- Fixed half of a quick-release clamp that holds a thermal imager by its accessory rail.
- Datum: on the underside, below the rail's middle line and halfway along the clamp, 10 mm from the −x face; rail along y, z up.
- Rail: MIL-STD-1913, 21.2 mm wide, with 5.23 mm cross slots.
- Below: a plate with M4 threads at y = ±8, for button-head screws 2.2 mm high.
- A moving jaw closes from −x. It slides on two 2.5 mm pins pressed into this part at y = ±17, z = 3.2, with 3.5 mm springs round them.
- A draw bolt along x at z = 6.5 pulls the jaw in. Its shank is 5 mm wide and 4 mm high and must not turn; its 4 mm end leaves at +x to a nut.
- Load: a 2.5 kg imager at 1 g, 25 N along or across the rail.
- Night use outdoors. 600 a year.

The rail must seat the same way each time and must not creep along the clamp. The draw bolt does the second job: its shank stands 1.5 mm above the 7 mm floor and lies in a slot of the rail.

I mill the part from 6061 and anodise it. The fixed jaw is 50 mm long and 5.3 mm thick at its foot, with a 45° lip that needs an undercutting tool. It stands 10.7 mm from the middle, 0.1 mm more than half the rail.

A pocket 1 mm deep relieves the floor's middle, so the rail rests near its edges. The M4 heads sit on seats at 3.5 mm height and stay below that pocket.

The bolt's groove is 5.2 mm wide, and its floor lies 0.08 mm under the shank's flat, which stops it turning. Each pin hole opens to 3.8 mm for its spring over the first 6 mm.

The model, in FreeCAD:

```python
"""Rail clamp."""

import FreeCAD as App
import Part
from FreeCAD import Vector

M4_CLEAR = 4.5
TIGHT = -0.02
RAIL_HALF, RAIL_FLOOR, RAIL_TOP, RAIL_OUT, RAIL_L = 10.7, 7, 12.5, 16, 50  # for the 21.2 mm MIL-STD-1913 rail
RAIL_SCREW_Y, RAIL_PIN_Y, RAIL_PIN_Z, RAIL_BOLT_Z, RAIL_SEAT = 8, 17, 3.2, 6.5, 3.5
X = Vector(1, 0, 0)
Z = Vector(0, 0, 1)


def rod(d, at, way, length):
    return Part.makeCylinder(d / 2, length, Vector(*at), way)


def pilot_drill(d):
    return round((d - 0.2) * 20) / 20


def reamed(d, at, way, depth):
    """A reamed hole, with its drill running on for 0.6."""
    return [rod(d, at, way, depth), rod(pilot_drill(d), at, way, depth + 0.6)]


def pad(w, l, r, low, high, at=(0, 0)):
    box = Part.makeBox(w, l, high - low, Vector(at[0] - w / 2, at[1] - l / 2, low))
    corners = [e for e in box.Edges if e.BoundBox.XLength < 0.001 and e.BoundBox.YLength < 0.001]
    return box.makeFillet(r, corners)


def rail_jaw(low):
    lip = RAIL_HALF - 2
    points = [Vector(x, -RAIL_L / 2, z) for x, z in ((RAIL_HALF, low), (RAIL_HALF, RAIL_FLOOR + 3), (lip, RAIL_FLOOR + 5), (lip, RAIL_TOP), (RAIL_OUT, RAIL_TOP), (RAIL_OUT, low))]
    return Part.Face(Part.makePolygon(points + points[:1])).extrude(Vector(0, RAIL_L, 0))


def make_rail_clamp():
    clamp = Part.makeBox(RAIL_OUT + 10, RAIL_L, RAIL_FLOOR, Vector(-10, -RAIL_L / 2, 0))
    clamp = clamp.fuse(rail_jaw(1)).removeSplitter()
    cuts = [
        pad(15, RAIL_L - 8, 2.5, RAIL_FLOOR - 1, RAIL_FLOOR),
        pad(24, 5.2, 2.4, RAIL_BOLT_Z - 2.08, RAIL_FLOOR, (-3.5, 0)),  # its floor keeps the draw bolt from turning
        rod(4.1, (5, 0, RAIL_BOLT_Z), X, RAIL_OUT - 5),
    ]
    for side in (1, -1):
        cuts.append(rod(M4_CLEAR, (0, side * RAIL_SCREW_Y, 0), Z, RAIL_FLOOR))
        cuts.append(rod(8, (0, side * RAIL_SCREW_Y, RAIL_SEAT), Z, RAIL_FLOOR))
        cuts += reamed(2.5 + TIGHT, (-10, side * RAIL_PIN_Y, RAIL_PIN_Z), X, 11)
        cuts.append(rod(3.8, (-10, side * RAIL_PIN_Y, RAIL_PIN_Z), X, 6))
    for tool in cuts:
        clamp = clamp.cut(tool)
    return clamp.removeSplitter()


result = make_rail_clamp()
Part.show(result)
```
